Design the conductor that takes one 400 V phase through a transformer's cover. Current: 722 A continuous, 18 kA for 2 s. Three per unit, 1,500 a year.

Heights from the cover's top face:

- Porcelains surround it, with bores of 26 above and 25 below. A rubber ring seals on it, bore 24, from 60 to 64.
- A washer lies on the top porcelain at 85, then an M24 × 2 nut up to 101, tightened to about 8 kN.
- A terminal clamp with M24 × 2 thread sits from 114 to 162.
- Below, a collar of bore 24.1, fixed on for good, spans −30 to −52. Against its lower face go an 8 mm copper link, washers and a nut, down to −79. The spring washer there presses with 15 kN.

The lower end is in hot oil, the upper in rain.

Carrying 722 A in a 24 mm hole calls for copper; brass would make about four times the heat. The thread root is 21.55 across, or 365 mm², so it runs at 2.0 A/mm². A 2 s short warms it by about 31 K.

It is drawn copper rod, 24 in diameter and 243 long, threaded M24 × 2 at both ends. The drawn surface stays untouched between the threads, because the rubber ring seals on it. The upper thread therefore starts at 79, clear of the seal, and runs to 160, which gives the terminal 46 mm of thread. The lower one runs from −56 to −83, starting inside the link's thickness so that the nut can close fully.

The spring washer's 15 kN makes 41 MPa in the root, which copper bears even where the brazing has softened it to a yield of about 60 MPa. The stem is tinned after the collar is brazed on, against corrosion at the joints.

CAD program (build123d, mm):

```python
"""LV stem."""

import math
from typing import NamedTuple
from build123d import *

COVER_T = 6
LV = dict(stem=24, pitch=2, hole=56, r=43, neck=27, high=60, cap=23, nut=12, washer=4, top=160, foot=-83, seal=38, stop=64, collar=44)  # tank hole 1/1250
NEUTRAL = dict(stem=20, pitch=2.5, hole=45, r=37, neck=24, high=52, cap=20, nut=10, washer=3, top=128, foot=-80, seal=32, stop=53, collar=40)  # bushing 1/630
LV_CUP_H = 26
PAD_T = 2
CUP_Z = -COVER_T - PAD_T - LV_CUP_H
LV_COLLAR_L = 16
COLLAR_Z = CUP_Z - PAD_T - LV_COLLAR_L  # the face that a link is clamped to
BAR_T = 8


class Thread(NamedTuple):
    """An ISO metric thread along z, from its tip or mouth to its end."""

    d: float
    pitch: float
    start: float
    end: float

    @property
    def lead(self):
        return math.copysign(self.pitch, self.end - self.start)

    @property
    def core(self):
        """The tap drill or, above M24, the minor diameter."""
        return self.d - self.pitch if self.d <= 24 else round(self.d - 1.083 * self.pitch, 1)

    @property
    def neck(self):
        return round(self.d - 1.5 * self.pitch, 1)

    @property
    def relief(self):
        return self.end - 2 * self.lead


def tip(thread):
    """Half section (r, z) of an outside thread's chamfer."""
    return [(thread.neck / 2, thread.start), (thread.d / 2, thread.start + math.copysign(thread.d - thread.neck, thread.lead) / 2)]


LV_THREADS, NEUTRAL_THREADS = ((Thread(size["stem"], size["pitch"], size["top"], size["high"] + size["cap"] - 4),
                                Thread(size["stem"], size["pitch"], size["foot"], COLLAR_Z - BAR_T / 2)) for size in (LV, NEUTRAL))


def outline(points, plane=Plane.XY):
    """A closed outline; a third number rounds that corner."""
    with BuildSketch(plane) as sketch:
        Polygon(*[p[:2] for p in points], align=None)
        for u, v, radius in (p for p in points if len(p) == 3):
            fillet(sketch.vertices().sort_by_distance((u, v, 0))[0], radius)
    return sketch.sketch


def turned(points):
    """A body of revolution about z from its half section (r, z)."""
    with BuildPart() as body:
        revolve(outline(points, Plane.XZ), Axis.Z)
    return body.part


def stem(top, foot):
    """Drawn rod, threaded at both ends."""
    return turned([(0, top.start), *tip(top), *tip(foot)[::-1], (0, foot.start)])


result = stem(*LV_THREADS)
```
